A small servomotor lies in a robot's elbow, hanging from the flat inner face of a gear case. The elbow casting has a cast hole, 91 mm in diameter, round the motor's axis; its shoulder lies 64 mm from that face, but the casting closes round the hole only for the first 12 mm. This part closes the rest of the motor's room against dust and splashes. The motor, with its sockets 77 mm across, must slide through it whenever it is fitted or taken out. It carries no load. The yearly need is 300.

The gap is round, straight and unloaded, so a length of tube will do. Drawn 6061 tube of 90 × 82 mm is sawn to length, 63 mm, and painted, with no turning.

The outside leaves half a millimetre all round in the 91 mm hole. That suits a hole left as cast, because sealant fills the gap and holds the tube. The sleeve stands on the shoulder and ends 1 mm short of the gear case, so that the case seats on its own face and not on the tube; sealant closes that joint too. The gap is that wide because the shoulder is left as cast: where it lies 0.5 mm high, a gap of 0.2 mm would let the tube hold the case 0.3 mm off its face, while 1 mm still leaves 0.5 mm for the sealant to fill.

The 82 mm bore lets the motor and its sockets through with 2.5 mm to spare on each side.

The model, in build123d:

```python
"""J4 motor sleeve.

Drawn in place in the elbow: the motor's axis runs along y, the casting's shoulder lies at y = 40 and the gear case's inner face at y = 104.
"""

import math
from typing import NamedTuple
from build123d import *

ELBOW_RISE = 195
LEAD = 0.5  # lead-in chamfer of seats and spigots
TIGHT = 0.015  # on the radius of a pressed seat
SLEEVE_GAP = 1  # between the sleeve's end and the gear case, as the shoulder is left as cast
PITCH = {3: 0.5, 4: 0.7, 5: 0.8, 6: 1, 8: 1.25, 10: 1.5, 12: 1.75}
KEY_SLIDE = 0.06  # on the width of a keyway D10, in the gears that slide onto a motor's key by hand


def upward(z, x=0, y=0):
    return Plane((x, y, z), (1, 0, 0), (0, 0, 1))


def leftward(y, x=0, z=0):
    return Plane((x, y, z), (1, 0, 0), (0, 1, 0))


def polar(radius, angle, about=(0, 0)):
    return about[0] + radius * math.cos(math.radians(angle)), about[1] + radius * math.sin(math.radians(angle))


def circle(diameter, count, start=0):
    return [polar(diameter / 2, start + 360 * k / count) for k in range(count)]


class Cut(NamedTuple):
    """A feature that goes depth into the face "on", and clears what stands up to rise above it.

    kind: face, back (a face behind a bore), flat and slot (over an outline), seat (a fitting bore), bore, groove (in a bore), spigot, hole, sink, dowel, tap.
    cored: the diameter that is open before it is cut; round a spigot, the diameter that is cleared.
    broken: a hole or tap that stays open to the hand is countersunk.
    """
    kind: str
    on: Plane
    d: float = 0
    depth: float = 0
    at: tuple = ((0, 0),)
    rise: float = 0
    cored: float = 0
    outline: tuple = ()
    broken: bool = False

    @property
    def countersink(self):
        return math.ceil(self.d) + 2 * LEAD

    @property
    def drilled(self):
        """Depth of a tapped hole's core at its full diameter."""
        return self.depth + 1.5 * PITCH[self.d] + 0.3

    @property
    def pilot(self):
        """The drill before the reamer."""
        return round(self.d) - (0.15 if self.d < 13 else 0.25)


class Round(NamedTuple):
    """A body of revolution about the normal of "on": corners (radius, height), with the square outer edges broken."""
    on: Plane
    corners: list
    edge: float = LEAD

    @property
    def profile(self):
        points = [Vector(*p) for p in self.corners]
        way = math.copysign(1, sum(a.cross(b).Z for a, b in zip(points, points[1:] + points[:1])))
        broken = []
        for a, b, c in zip(points[-1:] + points[:-1], points, points[1:] + points[:1]):
            before, after = a - b, c - b
            square = way * after.normalized().cross(before.normalized()).Z > 0.999
            if self.edge and square and b.X > 0 and min(before.length, after.length) > 2.5 * self.edge:
                broken += [b + before.normalized() * self.edge, b + after.normalized() * self.edge]
            else:
                broken.append(b)
        return [(p.X, p.Y) for p in broken]


def tube(on, inner, outer, low, high, edge=LEAD):
    return Round(on, [(inner / 2, low), (outer / 2, low), (outer / 2, high), (inner / 2, high)], edge)


def turn(shape, mode=Mode.ADD):
    with BuildSketch(Plane(shape.on.origin, shape.on.x_dir, -shape.on.y_dir)) as half:
        Polygon(*shape.profile, align=None)
    revolve(half.sketch, Axis(shape.on.origin, shape.on.z_dir), mode=mode)


class Gear(NamedTuple):
    """Teeth from low to high on a hub (diameter, low, high) about z; a tooth and the keyway point along +x."""
    module: float
    teeth: int
    low: float
    high: float
    bore: int
    hub: tuple
    web: float = 0  # the rim's inner diameter, where the wheel has lightening holes
    tight: float = 0  # off the radius of a bore that is pressed on
    slide: float = 0  # on the width of the keyway
    backlash: float = 0.04

    @property
    def tip(self):
        return self.module * (self.teeth + 2)

    @property
    def blank(self):
        r, (hub, low, high) = self.bore / 2 - self.tight, self.hub
        under = [(hub / 2, low), (hub / 2, self.low)] if low < self.low else []
        over = [(hub / 2, self.high), (hub / 2, high)] if high > self.high else []
        return Round(Plane.XY, [(r, low), *under, (self.tip / 2, self.low), (self.tip / 2, self.high), *over, (r, high)], 0.3)

    @property
    def lightening(self):
        hub = self.hub[0]
        return [Cut("hole", upward(self.high), min(25, round((self.web - hub) / 3)), self.high - self.low + 0.5, circle((self.web + hub) / 2, 6, 30))] if self.web else []


class Motor(NamedTuple):
    """An AC servomotor; its flange face is z = 0, the shaft points along +z and the sockets along +x."""
    name: str
    flange: int
    pilot: int
    holes: int
    screw: int
    foot: int
    length: int
    cap: int
    shaft: int
    collar: int
    reach: int
    socket: int
    torque: float
    grams: tuple  # stator, rotor, brake, encoder
    draw: tuple = (5, 14)  # size and depth of the thread in the shaft's end


SMALL = Motor("AC servomotor 55 flange, 200 V 400 W 0.85 N m 2.7 A, with 24 V brake of 1.27 N m and absolute encoder", 55, 40, 63, 4, 7, 96, 19, 9, 9, 22, 10, 0.85, (720, 230, 200, 80), (3, 8))


class Bearing(NamedTuple):
    """Stands on z = 0; the row of balls or rollers is drawn as a ridge on the inner ring."""
    name: str
    bore: float
    outer: float
    width: float
    track: float
    grams: tuple = ()  # outer ring, inner ring


B6900 = Bearing("BEARING 6900", 10, 22, 6, 14)
J4_PINION, J4_SLANT = (190, ELBOW_RISE - 28), -80
J4_CASE_Y = 104
J4_MOTOR_GEAR = Gear(1, 20, SMALL.collar, 22.5, SMALL.shaft, (14, SMALL.collar, 22.5), slide=KEY_SLIDE)
J4_IDLER = Gear(1, 64, 3, 12, B6900.outer, (30, 2, 14), tight=TIGHT / 2)
J4_WHEEL = Gear(1, 32, 2, 13, 15, (22.5, 0, 14))
J4_CENTRES = J4_WHEEL.module * (J4_WHEEL.teeth + 2 * J4_IDLER.teeth + J4_MOTOR_GEAR.teeth) / 2
J4_MOTOR_AT = polar(J4_CENTRES, J4_SLANT, J4_PINION)
MOTOR_SLEEVE, SLEEVE_Y = (82, 90), 40

with BuildPart() as sleeve:
    turn(tube(leftward(0, *J4_MOTOR_AT), *MOTOR_SLEEVE, SLEEVE_Y, J4_CASE_Y - SLEEVE_GAP, 0))

result = sleeve.part
```
